A sheet roller's bottom roll is driven by this gear from a crankshaft pinion with 18 teeth of module 2.5 and a 20° pressure angle, 51.25 mm away. It sits on a 17.98 mm shaft with a 6 × 6 × 20 mm key, in a space 23 mm long between another gear and a 30 mm end washer; beside that other gear, on the pinion's axis, turns an idler of 62.5 mm outside diameter that the new gear must miss. The roll moves up 2 mm and down 3.5 mm, square to the line between the axes, while the teeth stay in mesh. Up to 66 N m, hand speed, grease, 600 a year.

The centre distance settles the teeth: 2 × 51.25 / 2.5 − 18 = 23. The wheel is then also 62.5 mm across its tips and would hit the idler if their teeth shared a plane. An 8 mm hub, 32 mm in diameter, sets its teeth clear, and the other 15 mm of the space becomes tooth face.

The tooth load is 66 N m / 28.75 mm = 2.3 kN. Over 15 mm of face, with a form factor of 0.33, that gives about 185 MPa at the root. Quenched and tempered 42CrMo4 carries this without hardening after cutting, so the gear is simply turned, broached and hobbed.

Lowering the roll 3.5 mm lengthens the centre distance by only 0.12 mm. The teeth are cut 0.2 mm thin for backlash.

The 18 mm bore has a 6 mm keyway, 2.8 mm deep, broached right through. Nearly 14 mm of metal remains between it and the tooth roots.

CAD program (FreeCAD, mm):

```python
"""Drive wheel."""

import FreeCAD as App
import Part
from FreeCAD import Vector
from math import acos, cos, pi, radians, sin, tan

EDGE = 0.5
MODULE = 2.5
LARGE = 23
BACKLASH = 0.2
GEAR_FACE, GEAR_HUB, GEAR_HUB_D, GEAR_BORE = 15, 8, 32, 18
KEY_W = 6
KEY_HUB = 2.8
GEAR_L = GEAR_FACE + GEAR_HUB


def chamfered_bore(d, start, end):
    """A bore along Z with both mouths broken, as a solid to cut with."""
    section = [
        Vector(0, 0, start),
        Vector(d / 2 + EDGE, 0, start),
        Vector(d / 2, 0, start + EDGE),
        Vector(d / 2, 0, end - EDGE),
        Vector(d / 2 + EDGE, 0, end),
        Vector(0, 0, end),
    ]
    face = Part.Face(Part.makePolygon(section + section[:1]))
    return face.revolve(Vector(0, 0, 0), Vector(0, 0, 1), 360)


teeth = LARGE
bore_d = GEAR_BORE

pitch = MODULE * teeth / 2
base, tip, root = pitch * cos(radians(20)), pitch + MODULE, pitch - 1.25 * MODULE


def involute(r):
    return tan(acos(min(base / r, 1))) - acos(min(base / r, 1))


def polar(r, angle):
    return Vector(r * cos(angle), r * sin(angle), GEAR_HUB)


def flank(tooth, r, way, more=0):
    half = (pi * MODULE / 2 - BACKLASH) / (2 * pitch) + involute(pitch) - involute(r) + more / r
    return polar(r, 2 * pi * tooth / teeth + way * half)


def arc(a, b, c):
    return Part.Arc(a, b, c).toShape()


def spline(points):
    curve = Part.BSplineCurve()
    curve.interpolate(points)
    return curve.toShape()


radii = [root + 1.2 + (tip - root - 1.2) * k / 6 for k in range(7)]

outline = []
for i in range(teeth):
    outline += [
        # up one flank, over the tip and down the other
        arc(flank(i, root, -1, 0.9), flank(i, root + 0.4, -1, 0.2), flank(i, radii[0], -1)),
        spline([flank(i, r, -1) for r in radii]),
        arc(flank(i, radii[-1], -1), polar(tip, 2 * pi * i / teeth), flank(i, tip, 1)),
        spline([flank(i, r, 1) for r in reversed(radii)]),
        arc(flank(i, radii[0], 1), flank(i, root + 0.4, 1, 0.2), flank(i, root, 1, 0.9)),
        # along the root to the next tooth
        arc(
            flank(i, root, 1, 0.9),
            polar(root, 2 * pi * (i + 0.5) / teeth),
            flank(i + 1, root, -1, 0.9),
        ),
    ]

gear = Part.Face(Part.Wire(outline)).extrude(Vector(0, 0, GEAR_FACE))
hub = Part.makeCylinder(GEAR_HUB_D / 2, GEAR_HUB)
keyway = Part.makeBox(bore_d / 2 + KEY_HUB, KEY_W, GEAR_L, Vector(0, -KEY_W / 2, 0))

result = gear.fuse(hub).cut(chamfered_bore(bore_d, 0, GEAR_L)).cut(keyway)
Part.show(result)
```
